In a servo's gear train this wheel takes the drive from one pinion and passes it to another, on which it sits.

- Driving pinion: 10 teeth, module 0.4, 20°, profile shift +0.45, 58 HRC. Centre distance 9.0 mm, reduction 3.5:1.
- Carrying pinion: 13 teeth, module 0.4, profile shift +0.4. Its last 2.5 mm is turned down to 5.6 mm over the teeth, and the wheel goes there. The driving teeth cover that whole length.
- Torque: 0.35 N m at stall, a third of that for long spells, in both directions, at up to 210 rpm.
- On the far side a shaft of 6.8 mm diameter stands 10.8 mm from the wheel's axis.
- Greased, inside a sealed case.
- 30,000 a year.

The ratio asks for 35 teeth. With a shift of -0.45 against the pinion's +0.45, the centre distance stays at 0.4 x 45 / 2 = 9.0 mm. The tips then measure 14.44 mm and pass the neighbouring shaft by 0.18 mm.

At stall the teeth carry 0.35 / 0.007 = 50 N, and the contact pressure is about 1,200 MPa; at a third of the torque it is about 690 MPa. That is too much for brass. I use 42CrMo4 bar, already quenched and tempered to 30 HRC, which can be turned and hobbed as it comes. It is softer than its pinion, so wear at stall has to be tested.

The hole is broached to fit the stub's own 13 teeth, 0.02 mm tight, so the torque goes through teeth and not through friction. The blank is then hobbed on that hole, which keeps the rim true to the pinion. The face is the full 2.5 mm.

The model, in build123d:

```python
"""Third wheel."""

import math
from collections import namedtuple
from build123d import *

Gear = namedtuple("Gear", "module teeth shift backlash")  # backlash: what comes off each tooth
PRESSURE_ANGLE, TIP_CUT = 20, 0.1  # in modules, off the pinions' tips
WHEEL_3 = Gear(0.4, 35, -0.45, 0.02)
PINION_3 = Gear(0.4, 13, 0.4, 0.02)
Joint = namedtuple("Joint", "stub_d pilot_d length")  # a pinion's stub teeth in its wheel's broached hole
STUB_3 = Joint(5.6, 4.8, 2.5)
STUB_PRESS = 0.02
TOOTH_CHAMFER = 0.1


def polar(radius, degrees):
    return radius * math.cos(math.radians(degrees)), radius * math.sin(math.radians(degrees))


def level(z):
    return Plane.XY.offset(z)


def section(*points):
    """Half section of a round piece, as (radius, z)."""
    with BuildSketch(Plane.XZ) as half:
        with BuildLine():
            Polyline(*points, close=True)
        make_face()
    return half.sketch


def tip_d(gear):
    """Outside diameter. The small pinions' tips are shortened, so that they keep a land."""
    return gear.module * (gear.teeth + 2 + 2 * gear.shift - (2 * TIP_CUT if gear.teeth < 17 else 0))


def tooth_gaps(gear, z=0.0, thinner=0.0):
    """All the gaps of an involute gear; the first lies on +x."""
    angle = math.radians(PRESSURE_ANGLE)
    pitch_r = gear.module * gear.teeth / 2
    base_r, root_r, outer_r = pitch_r * math.cos(angle), pitch_r + gear.module * (gear.shift - 1.25), tip_d(gear) / 2 + 0.03
    gap = gear.module * (math.pi / 2 - 2 * gear.shift * math.tan(angle)) + gear.backlash + thinner

    def on_flank(r):
        roll = math.acos(min(base_r / r, 1))
        return polar(r, math.degrees(gap / 2 / pitch_r + math.tan(roll) - roll - math.tan(angle) + angle))

    start_r = max(base_r, root_r + 0.25 * gear.module)
    flank = [on_flank(start_r + (outer_r - start_r) * (k / 4) ** 1.5) for k in range(5)]
    root = on_flank(root_r)[1] - 0.15 * gear.module
    with BuildSketch() as one:
        with BuildLine():
            Spline(*flank)
            Polyline((root_r, 0), (root_r, root), flank[0])
            Polyline(flank[-1], (outer_r + 0.1, 0))
            mirror(about=Plane.XZ)
        make_face()
    with BuildSketch(level(z)) as gaps:
        with PolarLocations(0, gear.teeth):
            add(one.sketch)
    return gaps.sketch


def stub_hole(pinion, joint, z=0.0):
    """The broached hole in a wheel that grips its pinion's stub teeth."""
    with BuildSketch(level(z)) as hole:
        Circle((joint.stub_d - STUB_PRESS) / 2)
        add(tooth_gaps(pinion, thinner=STUB_PRESS / 2), mode=Mode.SUBTRACT)
        Circle(joint.pilot_d / 2)
    return hole.sketch


def wheel_profile(gear, face):
    tip, c = tip_d(gear) / 2, TOOTH_CHAMFER
    return [(tip, 0), (tip, face - c), (tip - c, face)]


gear = WHEEL_3
its_pinion = PINION_3
joint = STUB_3

with BuildPart() as wheel:
    revolve(section((0, 0), *wheel_profile(gear, joint.length), (0, joint.length)), Axis.Z)
    extrude(stub_hole(its_pinion, joint), joint.length, mode=Mode.SUBTRACT)
    extrude(tooth_gaps(gear), joint.length, mode=Mode.SUBTRACT)

result = wheel.part
```
